A linear slide 80 mm wide and 60 mm high is held sideways to a welded frame at two places, and this part joins it to the frame's arm at each. Heights count from the slide's underside. The arm ends in a box tube 40 mm wide that spans 0 to 100 mm. The slide's side has two grooves, at 15 and 45 mm, which take M6 nuts anywhere along their length. Shims of 2 to 6 mm go between, and washers 17 mm across lie under the screw heads.

A ledge 100 mm wide, whose top lies at −2 mm, is joined to this part and carries a jack screw that moves the slide 2 mm up or down. Each place takes 0.7 kN downward, and 1.9 kN along the slide if a carriage hits its stop. The frame can't be machined after welding. 240 are needed a year.

The slide must move in height before it is clamped, so the screws need upright slots and the joint must hold by friction. Four M6 screws at a modest 5 kN each give 4 × 5 × 0.15 = 3 kN, against √(1.9² + 0.7²) = 2.0 kN.

The pad is laser-cut from 8 mm S235, which welds to the arm and needs no machining. It measures 180 × 102 mm and reaches down to −2 mm, where it meets the ledge. The slots are 150 mm apart, well clear of the 40 mm tube, so a key reaches every screw.

Each slot is 12 × 8 mm. With the screw 2 mm off centre, the slot's far end is 8 mm away and the washer's 8.5 mm radius still covers it.

The downward load acts 44 mm out and pulls each upper screw with about 345 N, 55 mm from the tube. Counting only 50 mm of the plate's height, that bends it to 36 MPa.

The part in CadQuery (millimetres):

```python
"""Module pad, lying flat: y is the height from the slide's underside, and z runs from the shims toward the arm."""

import cadquery as cq

BASE_RAIL = 100
PAD_T = 8
PAD_PITCH = 150
JACK_GAP = 2
PAD_SLOT = (12, 8)  # upright (along y), so that the screws follow the slide as its jack screws move it
SIDE_SLOTS = (15, 45)

PAD_HOLES = [(x, y) for x in (-PAD_PITCH / 2, PAD_PITCH / 2) for y in SIDE_SLOTS]

pad = (
    cq.Workplane("XY")
    .center(0, (BASE_RAIL - JACK_GAP) / 2)
    .rect(PAD_PITCH + 30, BASE_RAIL + JACK_GAP)
    .extrude(PAD_T)
    .edges("|Z")
    .fillet(3)
    .faces(">Z")
    .workplane(origin=(0, 0, PAD_T))
    .pushPoints(PAD_HOLES)
    .slot2D(*PAD_SLOT, angle=90)
    .cutThruAll()
)

result = pad
```
